This is the fixed core of a speed controller that screws onto an air cylinder's port. Supply air passes a check cup freely; exhaust must pass a needle. Heights are from the port face.
- Port: M5, stud end 3.7 long to ISO 16030 on a 0.5 gasket, 1.2 N m.
- Clamps a ring of 5.1 bore between 0.5 and 2.9.
- A sleeve of 7.5 bore swivels round it from 1.1 to 11.6, sealed at the top by an O-ring 6 x 0.8. Its airway spans 7.0 to 8.8.
- Check cup 4.5 x 7.5 x 1.6, lips downward.
- Needle: 3° taper that seats in a 2 mm edge at 6.2; 2.94 shank with its O-ring; M4 x 0.35 thread from 12.4 to 14.3 when shut; 3.3 head. It rises 2.8 and must never come out.
- Pressure 1.33 MPa.
- 100,000 a year.

The needle has to be trapped after it is fitted, so I want a metal that can be rolled: C260 brass, turned from bar and nickel plated. The rim above the thread is rolled in to a 3.5 mm hole, which passes the needle's head but not its thread.

A 2.4 airway rises from the port to the reamed 2 mm seat. Two 1 mm cross holes lie at 3.7 and 7.05, below and above the cup, so air has one way past the cup and one past the needle. A flange 7.2 across and 0.35 thick backs the cup's heel and leaves π/4 x (7.5² - 7.2²) = 3.5 mm² for supply.

The 6.4 waist clamps the ring. The upper groove, 6.2 diameter, squeezes the O-ring by 19%. A head at 11.8 keeps the sleeve on, and its 8.8 mm hexagon takes a 9 mm spanner. Tightening pulls about 1.2 kN through the 4 mm neck, or 150 MPa.

The part in build123d (millimetres):

```python
"""Stem."""

import math
from build123d import *

M5 = 5
M5_NECK, M5_NECK_LENGTH = 4, 1.2  # thread relief of stems and studs, which centres the gasket
M5_LENGTH = 3.7  # stud end to ISO 16030, from the face that bears on the gasket; tightened to 1.2 N m
M5_BORE = 2.4
GASKET_T = 0.5
LEAD = 0.3  # lead-in chamfer
EDGE = 0.15  # broken edge of small turned pieces
DRILL_POINT = 140
HOUSING_BORE = 7.5
LAND_D = HOUSING_BORE - 0.06  # of stem and seat ring
SWIVEL_GROOVE_D, SWIVEL_GROOVE_W = 6.2, 1
UPPER_GROOVE_AT = 9.8
SEAT_RING_TOP = 2.9
SEAT_RING_BORE = 5.1
JOURNAL_D = SEAT_RING_BORE - 0.05  # slip fit, so that the thin brass ring bears no hoop stress; the gasket keeps it on a loose controller
STEM_TIP = GASKET_T - M5_LENGTH
WAIST_D, WAIST_TOP = 6.4, 9.2  # clamps the seat ring; air passes round it
CUP_GROOVE_D = 4.5
CUP_GROOVE_AT = 4.5
CUP_GROOVE_W = 1.7
BACKING_D, BACKING_AT, BACKING_T = HOUSING_BORE - 0.3, CUP_GROOVE_AT + CUP_GROOVE_W, 0.35  # carries the cup's whole heel, and leaves 3.5 mm2 for the supply
HEAD_D, HEAD_AT, HEX_AT, HEX_TOP, HEX_FLATS, HEX_BEVEL = 9.8, 11.8, 12.6, 16.3, 8.8, 0.45  # for a 9 mm spanner
CROWN_FOOT_D, CROWN_D, CROWN_HOLE, CROWN_TOP, CROWN_STOP = 6.2, 4.4, 3.5, 17.5, 17.1  # rolled in over the needle
CROWN_BLEND, CROWN_EDGE = 0.8, 0.4
STEM_BORE_TOP = 4.6
ORIFICE_D, ORIFICE_Z = 2, 6.2  # the needle's seat, reamed
NEEDLE_BORE = 3
NEEDLE_THREAD = 4
NEEDLE_CORE = 3.65
STEM_DRILLED_TO, STEM_TAPPED_TO = 11.3, 11.85
CROSS_HOLE_D = 1
CROSS_HOLES = (3.7, BACKING_AT + BACKING_T + CROSS_HOLE_D / 2)  # under and over the check cup


def tan(degrees):
    return math.tan(math.radians(degrees))


def point_length(d):
    return d / 2 / tan(DRILL_POINT / 2)


def revolved(*section, mode=Mode.ADD):
    """Turns a half section, given as (diameter, z), about Z."""
    with BuildSketch(Plane.XZ) as half:
        Polygon(*[(d / 2, z) for d, z in section], align=None)
    revolve(half.sketch, Axis.Z, mode=mode)


def groove(floor_d, rim_d, z, width):
    """A ring groove from z upward."""
    revolved((floor_d, z), (rim_d, z), (rim_d, z + width), (floor_d, z + width), mode=Mode.SUBTRACT)


def m5_end(face):
    """The contour of an M5 x 0.8 male end under a face, from its tip."""
    tip, neck, flank = face - M5_LENGTH, face - M5_NECK_LENGTH, (M5 - M5_NECK) / 2
    return [(M5_NECK, tip), (M5, tip + flank), (M5, neck), (M5_NECK, neck), (M5_NECK, face)]


def circle_at(part, d, z):
    """The edge of a turned part that has this diameter and height."""
    return min(part.edges().filter_by(GeomType.CIRCLE), key=lambda edge: math.hypot(edge.radius - d / 2, edge.arc_center.Z - z))


STEM_SHANK = [(JOURNAL_D, GASKET_T + EDGE), (JOURNAL_D, SEAT_RING_TOP), (WAIST_D, SEAT_RING_TOP), (WAIST_D, BACKING_AT), (BACKING_D, BACKING_AT),
              (BACKING_D, WAIST_TOP), (LAND_D, WAIST_TOP + LEAD), (LAND_D, HEAD_AT), (HEAD_D - 2 * EDGE, HEAD_AT), (HEAD_D, HEAD_AT + EDGE)]
STEM_HEAD = [(HEAD_D, HEX_TOP - HEX_BEVEL), (HEAD_D - 2 * HEX_BEVEL / tan(30), HEX_TOP), (CROWN_FOOT_D, HEX_TOP)]
CROWN = [(CROWN_D, CROWN_TOP), (CROWN_HOLE, CROWN_TOP), (CROWN_HOLE, CROWN_STOP), (NEEDLE_THREAD, CROWN_STOP - (NEEDLE_THREAD - CROWN_HOLE) / 2)]
STEM_INSIDE = [(NEEDLE_THREAD, STEM_TAPPED_TO), (NEEDLE_CORE, STEM_TAPPED_TO), (NEEDLE_CORE, STEM_DRILLED_TO), (NEEDLE_BORE, STEM_DRILLED_TO - point_length(NEEDLE_CORE - NEEDLE_BORE)),
               (NEEDLE_BORE, ORIFICE_Z), (ORIFICE_D, ORIFICE_Z), (ORIFICE_D, STEM_BORE_TOP + point_length(M5_BORE - ORIFICE_D)), (M5_BORE, STEM_BORE_TOP), (M5_BORE, STEM_TIP)]
crown = CROWN

with BuildPart() as stem:
    revolved(*m5_end(GASKET_T)[:-1], (M5_NECK, GASKET_T + EDGE), *STEM_SHANK, *STEM_HEAD, *crown, *STEM_INSIDE)
    if crown == CROWN:  # rolling rounds its foot and its lip
        fillet(circle_at(stem, CROWN_FOOT_D, HEX_TOP), CROWN_BLEND)
        fillet(circle_at(stem, CROWN_D, CROWN_TOP), CROWN_EDGE)
    groove(CUP_GROOVE_D, HEAD_D, CUP_GROOVE_AT, CUP_GROOVE_W)
    groove(WAIST_D, HEAD_D, BACKING_AT + BACKING_T, WAIST_TOP - BACKING_AT - BACKING_T)
    groove(SWIVEL_GROOVE_D, HEAD_D, UPPER_GROOVE_AT, SWIVEL_GROOVE_W)
    with BuildSketch(Plane.XY.offset(HEX_AT)):
        Circle(HEAD_D)
        RegularPolygon(HEX_FLATS / 2, 6, major_radius=False, mode=Mode.SUBTRACT)
    extrude(amount=CROWN_TOP - HEX_AT, mode=Mode.SUBTRACT)
    with Locations(*[Plane((0, 0, z), z_dir=(0, 1, 0)) for z in CROSS_HOLES]):
        Cylinder(CROSS_HOLE_D / 2, HEAD_D, mode=Mode.SUBTRACT)

result = stem.part
```
